Design the tray that locates the battery of an indoor guide robot. Staff slide the pack out backward, so nothing may stand behind it. Measure y backward from the robot's centre and z from the top of the steel bridge that carries the tray.

- Pack: 164 wide, 122 deep, 70 high, 3.2 kg, edges rounded 4 mm, centred at y 115.
- The bridge supports only y 133 to 203. The ends of M5 castor screws stand 1 mm above it at (±78, 144) and (±78, 192). Screws come up through it at (±48, 196), M5, with 3 mm of reach above its top.
- Two more M5 screws at (±18, 196) pass down through the tray into the bridge. They hold a strap foot 60 mm wide.
- The deck above is at z 80. Strap and pad need 5.5 mm over the pack.
- Loads: 31 N down, about 10 N forward in a hard stop.
- 1,200 a year.

Height decides the floor: 80 − 70 − 5.5 leaves 4.5 mm under the pack. I use 3 mm DC01, laser-cut, bent and zinc plated. It leaves 1.5 mm spare and gives the M5 screws nearly four turns of thread, so no nuts are needed.

Strength is no issue. The pack's centre lies 18 mm ahead of the bridge, so the floor sees 31 × 18 = 558 N mm, or under 3 MPa over its 150 mm width.

Three lips rise 22.5 mm above the floor. The front one touches the pack and takes the push of a stop. The two side lips, 48 mm long, leave 0.5 mm each side so that the pack slides. The inside bends have a 3 mm radius, which clears the pack's 4 mm edges. The back stays flat, with all four screws behind the pack. At 150 mm wide, the floor passes between the castor screws' ends with 0.5 mm each side, and the side lips stand ahead of them.

CAD program (FreeCAD, mm):

```python
"""Battery cradle. A lip in front and one at each side locate the battery.

Here z = 0 is the ground under the robot; the bridge's top, the brief's datum, lies at z = 100."""

import FreeCAD as App
import Part
from FreeCAD import Vector

SIDES = (1, -1)
CLEAR = {3: 3.4, 4: 4.5, 5: 5.5, 6: 6.6}  # clearance holes
CASTOR_Y = 168
CASTOR_H = 95
BRIDGE_T = 5
BRIDGE_W = 70
BATTERY = (164, 122, 70)
BATTERY_Y = 115
CRADLE_Z, CRADLE_T, CRADLE_W, CRADLE_LIP, CRADLE_SIDE = CASTOR_H + BRIDGE_T, 3, 150, 24, (110, 48)  # CRADLE_SIDE: middle and length of the side lips
CRADLE_SCREWS, STRAP_SCREWS = ([(s * x, 28) for s in SIDES] for x in (48, 18))  # all behind the battery


def folded(outer, inner, way, thickness):
    """Bent sheet, from the outer and inner lines of its section; inside radii are one thickness."""
    sheet = Part.Face(Part.makePolygon(outer + inner[::-1] + outer[:1])).extrude(way)
    for line, radius in ((outer, 2 * thickness), (inner, thickness)):
        middles = [p + way * 0.5 for p in line[1:-1]]
        bends = [e for e in sheet.Edges if any(e.CenterOfMass.isEqual(m, 1e-3) for m in middles)]
        sheet = sheet.makeFillet(radius, bends)
    return sheet


CRADLE_FEET, STRAP_FEET = ([(x, CASTOR_Y + y) for x, y in screws] for screws in (CRADLE_SCREWS, STRAP_SCREWS))


def drilled(*rows):
    """Holes right through, along Z."""
    return [Part.makeCylinder(diameter / 2, 400, Vector(x, y, -200)) for diameter, places in rows for x, y in places]


CRADLE_END = CASTOR_Y + BRIDGE_W / 2

floor, side, front = CRADLE_Z + CRADLE_T / 2, (BATTERY[0] + CRADLE_T) / 2 + 0.5, BATTERY_Y - (BATTERY[1] + CRADLE_T) / 2
top = floor + CRADLE_LIP
skins = (-CRADLE_T / 2, CRADLE_T / 2)  # outer and inner, from the middle of the sheet

x = -CRADLE_W / 2
outer, inner = ([Vector(x, front + d, top), Vector(x, front + d, floor + d), Vector(x, CRADLE_END, floor + d)] for d in skins)
cradle = folded(outer, inner, Vector(CRADLE_W, 0, 0), CRADLE_T)

y = CRADLE_SIDE[0] - CRADLE_SIDE[1] / 2
outer, inner = (
    [Vector(side - d, y, top), Vector(side - d, y, floor + d), Vector(d - side, y, floor + d), Vector(d - side, y, top)]
    for d in skins
)
cradle = cradle.fuse(folded(outer, inner, Vector(0, CRADLE_SIDE[1], 0), CRADLE_T)).removeSplitter()
cradle = cradle.cut(drilled((5, CRADLE_FEET), (CLEAR[5], STRAP_FEET)))

result = cradle
Part.show(result)
```
